A data recorder rides dry on the back of an underwater vehicle, in this tube, at 46 MPa of sea pressure. The recorder is 520 mm long on a 126 mm flange and enters from the fore end, which is the datum. The tube lies in a saddle hollowed to 156 mm. Each end takes a cap with a 24 mm spigot for a 134 mm bore, a 3 mm O-ring and six M5 screws on a 145 mm circle. Fittings with M12×1.5 stems and sealing faces of up to 20.5 mm enter along the crown at 737, 786 and 954 mm, and one more at 954 mm, 120° anticlockwise from the crown as seen from the fore end. Four stiffening rings, 14 mm wide with a 64 mm bore and cut outside to suit the tube, are bonded in beside them, centred at 719, 761.5, 804 and 936 mm. Four tubes a year.

Pressure rules here, so I choose 7075-T6, hard anodised, and turn it. The saddle fixes the outside at 156 mm and the flange needs more than 126 mm inside. A bore of 132 mm leaves 3 mm round the flange and a 12 mm wall. The equivalent stress at the bore is √3 × 46 × 78² / (78² − 66²) = 280 MPa, and a long tube of this section buckles only near 90 MPa.

The seal lands open to 134 mm for 26 mm at each end to take the caps' spigots, and in the bore only they need a sealing finish. The M5 threads, 12 mm deep, sit in the middle of the land's 11 mm wall.

Ports are spot-faced to 21 mm, 2 mm deep, to give the face seals a flat. The last port sets the length: 36 mm behind it clears the seal land, which makes 990 mm. I estimate 400 MPa at the ports' edges with the rings in, still to be pressure-tested. The tube mustn't dive without them: with 324 MPa round the bore and 162 MPa along it, a bare hole's edge would see 3 × 324 − 162 = 810 MPa, and the alloy yields near 500 MPa.

The part in CadQuery (millimetres):

```python
"""Top housing tube. z runs aft from its fore end, and the crown is at +y; UP and AFT are here only the z and x axes."""

import math
import cadquery as cq

LEAD_IN = 0.5
TUBE_D, TUBE_BORE = 156, 134
TUBE_DRAWN, SEAL_LAND = 132, 26  # the bore between the seal lands; 280 MPa at 4500 m
CAP_PCD = 145
TOP_X = 640
TOP_L = 990
TOP_VALVE, TOP_PLUG, TOP_PORTS = (1377, 90), (1594, 90), [(1426, 90), (1594, 330)]  # station from the vehicle's nose, where the tube's fore end is at TOP_X, and angle; the crown is at 90
PITCH = {3: 0.5, 4: 0.7, 5: 0.8, 6: 1, 8: 1.25, 10: 1, 12: 1.5, 16: 1.5}
PORT, PORT_FACE = 12, 21
UP = (0, 0, 1)
AFT = (1, 0, 0)


def sin(degrees):
    return math.sin(math.radians(degrees))


def cos(degrees):
    return math.cos(math.radians(degrees))


def tap(size, depth):
    """A blind thread, with the tap drill's run-out."""
    core, end = (size - PITCH[size]) / 2, -depth
    floor = end - 2 * PITCH[size]
    return (
        cq.Workplane("XZ")
        .polyline([(0, 0.5), (size / 2, 0.5), (size / 2, end), (core, end), (core, floor), (0, floor - 0.6 * core)])
        .close()
        .revolve(360, (0, 0, 0), (0, 1, 0))
        .val()
    )


def port(x, angle, depth, sunk=0):
    """A tapped port with a spot face, in a round wall."""
    r = TUBE_D / 2 - sunk
    seat = cq.Plane(origin=(r * cos(angle), r * sin(angle), x - TOP_X), xDir=UP, normal=(cos(angle), sin(angle), 0))
    spot_face = cq.Workplane(seat).circle(PORT_FACE / 2).extrude(6)
    return spot_face.union(cq.Workplane(seat).circle(PORT / 2).extrude(-depth))


def pressure_tube(length):
    r, inner, drawn = TUBE_D / 2, TUBE_BORE / 2, TUBE_DRAWN / 2
    tube = (
        cq.Workplane("XZ")
        .polyline([
            (inner + 1, 0), (r - LEAD_IN, 0),
            (r, LEAD_IN), (r, length - LEAD_IN),
            (r - LEAD_IN, length), (inner + 1, length),
            (inner, length - 1), (inner, length - SEAL_LAND),
            (drawn, length - SEAL_LAND), (drawn, SEAL_LAND),
            (inner, SEAL_LAND), (inner, 1),
        ])
        .close()
        .revolve(360, (0, 0, 0), (0, 1, 0))
    )
    screw = tap(5, 12)
    for z, way in ((0, (0, 0, -1)), (length, UP)):
        end = cq.Workplane(cq.Plane(origin=(0, 0, z), xDir=AFT, normal=way))
        tube = tube.cut(end.polarArray(CAP_PCD / 2, 0, 360, 6).eachpoint(lambda place: screw.moved(place), True))
    return tube


tube = pressure_tube(TOP_L)
for x, angle in [*TOP_PORTS, TOP_VALVE, TOP_PLUG]:
    tube = tube.cut(port(x, angle, 14, sunk=2))

result = tube
```
